In a flat linear motor, this part holds the magnets on the fixed side, leads their flux from pole to pole, and joins the motor to its housing.

Datum: the coil's middle, u across, v up. The housing has M6 threads, 12 mm deep, at u ±31.75, v -90 and 56. Magnets 12 mm thick cover 88 x 88.2 mm about the datum, with two 36 mm wide poles and about 0.6 T in the gap. A spacer, 88.9 mm wide, sits on the magnets' side from v -71 to -51.95. It carries the motor's other half, which is pulled this way with about 1 kN; its two M6 screws come through at u ±22, and a 6 mm dowel at u 0, all at v -61.5.

A sensor bracket needs M4 threads in either side edge, at v 14 and 28. A moving part comes down to v 66. 320 a year.

Flux sets the thickness. A 36 mm pole at 0.6 T sends its flux sideways through the plate: 0.6 x 36 / 12.7 gives 1.7 T, about as much as mild steel carries well. So it is 12.7 mm S235 flat bar, milled, and nickel plated against rust.

The plate is 88.9 mm wide, like the spacer. It runs from v -99 to 65, beyond the magnets at both ends, so the four mounting screws stay reachable after the magnets are bonded. The top still passes 1 mm under the moving part. The M6 heads sink into 6.5 mm counterbores, and nothing stands proud.

The spacer's screws pull into two M6 threads. Between them a 5.98 mm reamed hole grips the dowel, which fixes the other half's position while the magnets pull at it.

Both side edges have the two M4 threads, 9 mm deep, so one part serves left and right.

The part in OpenSCAD (millimetres):

```openscad
// Inner yoke.

$fn = 96;

MOTOR_Z = 135;
MOTOR_W = 88.9;
YOKE_T = 12.7;
YOKE_BOTTOM = -71;
SPACER_H = 19.05;
YOKE_SCREW = 22;
M6_SINK = 6.5;
DOWEL_TIGHT = 5.98;
SPACER_V = YOKE_BOTTOM + SPACER_H / 2;
MOUNT_U = 31.75;
MOUNT_V = [-90, 56];
MOUNT_EDGE = 9;
SHELF_SCREWS = [149, 163];
M4_PITCH = 0.7;
M6_CLEARANCE = 6.6;  // ISO 273, medium
M6_COUNTERBORE = 11;
SIDES = [-1, 1];
eps = 0.01;

// A hole from the face at z = 0 down to -depth.
module drill(d, depth) {
    translate([0, 0, -depth])
        cylinder(d = d, h = depth + eps);
}

// A blind thread, its core drilled three pitches deeper.
module tap(d, pitch, depth) {
    drill(d, depth);
    drill(d - pitch, depth + 3 * pitch);
}

difference() {
    translate([-MOTOR_W / 2, MOUNT_V[0] - MOUNT_EDGE, 0])
        cube([MOTOR_W, MOUNT_V[1] - MOUNT_V[0] + 2 * MOUNT_EDGE, YOKE_T]);

    // counterbored motor mounts
    for (s = SIDES, v = MOUNT_V)
        translate([s * MOUNT_U, v, YOKE_T]) {
            drill(M6_CLEARANCE, YOKE_T + eps);
            drill(M6_COUNTERBORE, M6_SINK);
        }

    // spacer screws and dowel
    for (s = SIDES)
        translate([s * YOKE_SCREW, SPACER_V, YOKE_T])
            drill(6, YOKE_T + eps);
    translate([0, SPACER_V, YOKE_T])
        drill(DOWEL_TIGHT, YOKE_T + eps);

    // M4 threads for the sensor bracket, in from both side edges
    for (s = SIDES, z = SHELF_SCREWS)
        translate([s * MOTOR_W / 2, z - MOTOR_Z, YOKE_T / 2])
            rotate([0, s * 90, 0])
                tap(4, M4_PITCH, 9);
}
```
